On the flank of a painting robot's arm sit a 0.75 kg valve unit and its cover box. This part lies between them and the arm. Datum: shoulder axis; x rearward, y along the arm, z outward from the arm's pads. Sizes in mm.

- M6 threads in the pads: x −172 and 18 at y 531 and 783 (box); x −95 at y 590 and 720 (valve unit); x −150 and 10 at y 215; (−30, 735), an earthing point.
- M6 threads in the arm's front edge: x −216, z −64, y 226, 246 and 348. Cover this edge from y 170 to 510.
- Leads pass at (−18, 642) through a grommet with a 29 flange.
- Two round bosses come through: radius 94 about (0, 0), radius 118 about (−191, 982).
- Overspray and solvent wiping. Yearly need: 300.

The valve unit and box are screwed through this part into the arm's pads, so it is clamped rather than bent. Sheet steel of 2 mm is enough. DC01 bends well and is powder coated against solvent.

One laser-cut blank gives the outline and all holes. Its upper front corner and lower end are cut off on slants that clear the two bosses by about 7 mm. The M6 holes are 6.6 mm, and the lead hole is 30 mm, so the grommet's flange passes through it and can be changed with the panel in place.

A skirt from y 160 to 522 covers the front edge. It turns down in two bends of 45° instead of one of 90°, which follows the casting's rounded corner. Three screws hold it, and the fold also stiffens the long front edge. The cut edges are broken before coating, because powder thins on a sharp edge. On the outer face a circle of 14 mm round the earthing hole at (−30, 735) is masked and stays bare. Powder insulates, and the toothed washer under the earth terminal must bite into steel, or the panel can charge up and spark in solvent vapour.

The part in CadQuery (millimetres):

```python
"""Panel."""

import math
import cadquery as cq


def grid_of(xs, ys):
    return [(x, y) for x in xs for y in ys]


CLEARANCE = {3: 3.4, 4: 4.5, 5: 5.5, 6: 6.6, 8: 9, 10: 11, 12: 13.5, 20: 22}

ARM_NEAR = -206
ARM_PARTING = -266
PANEL_BACK, SHEET = ARM_NEAR + 4, 2
CAP_ROWS, CAP_COLUMNS = (531, 783), (-172, 18)
PANEL_SPOTS, ISLAND_SPOTS, ISLAND_FEED = grid_of((-150, 10), [215]), grid_of([-95], (590, 720)), (-18, 642)
PANEL_BOND = (-30, 735)  # under the valve box
PAD_SPOTS = grid_of(CAP_COLUMNS, CAP_ROWS) + PANEL_SPOTS + ISLAND_SPOTS + [PANEL_BOND]
SKIRT_FACE, SKIRT_SPOTS = -218, grid_of((226, 246, 348), [0])  # the panel's skirt is screwed to two pads on the front edge
SKIRT_FRAME = cq.Plane(origin=(SKIRT_FACE, 0, ARM_PARTING - PANEL_BACK), xDir=(0, 1, 0), normal=(-1, 0, 0))
PANEL_EDGE, PANEL_SKIRT = SKIRT_FACE + 22, (160, 522)
PANEL_FACE = [(PANEL_EDGE, PANEL_SKIRT[0]), (-140, 68), (-88, 60), (-30, 104), (52, 104), (52, 335), (66, 335), (66, 400), (56, 400), (56, 820), (-30, 906), (-82, 906), (-150, 856), (-186, 850), (-186, 815), (PANEL_EDGE, 815)]
PANEL_PATH = [(PANEL_EDGE + 20, SHEET), (PANEL_EDGE - 4, SHEET), (SKIRT_FACE, -16), (SKIRT_FACE, -86)]  # x and z of the skirt's outer face
BEND_RADIUS = 2

# x and z of the skirt's inner face, whose two bends are 45 degrees each
MITRE = SHEET * math.tan(math.radians(45 / 2))
SKIRT_INSIDE = [
    (PANEL_PATH[0][0], 0),
    (PANEL_PATH[1][0] + MITRE, 0),
    (SKIRT_FACE + SHEET, PANEL_PATH[2][1] - MITRE),
    (SKIRT_FACE + SHEET, PANEL_PATH[3][1]),
]

skirt = (
    cq.Workplane("XZ", origin=(0, PANEL_SKIRT[0], 0))
    .polyline(PANEL_PATH + SKIRT_INSIDE[::-1])
    .close()
    .extrude(PANEL_SKIRT[0] - PANEL_SKIRT[1])
)
for corners, radius in ((PANEL_PATH[1:3], BEND_RADIUS + SHEET), (SKIRT_INSIDE[1:3], BEND_RADIUS)):
    for x, z in corners:
        middle = (x, sum(PANEL_SKIRT) / 2, z)
        skirt = skirt.edges("|Y").edges(cq.selectors.NearestToPointSelector(middle)).fillet(radius)

panel = cq.Workplane("XY").polyline(PANEL_FACE).close().extrude(SHEET).union(skirt)

panel = (
    panel.copyWorkplane(cq.Workplane("XY", origin=(0, 0, SHEET)))
    .pushPoints(PAD_SPOTS)
    .hole(CLEARANCE[6], SHEET)
    .pushPoints([ISLAND_FEED])
    .hole(30, SHEET)
)
panel = (
    panel.copyWorkplane(cq.Workplane(SKIRT_FRAME))
    .pushPoints(SKIRT_SPOTS)
    .hole(CLEARANCE[6], SHEET)
)

result = panel
```
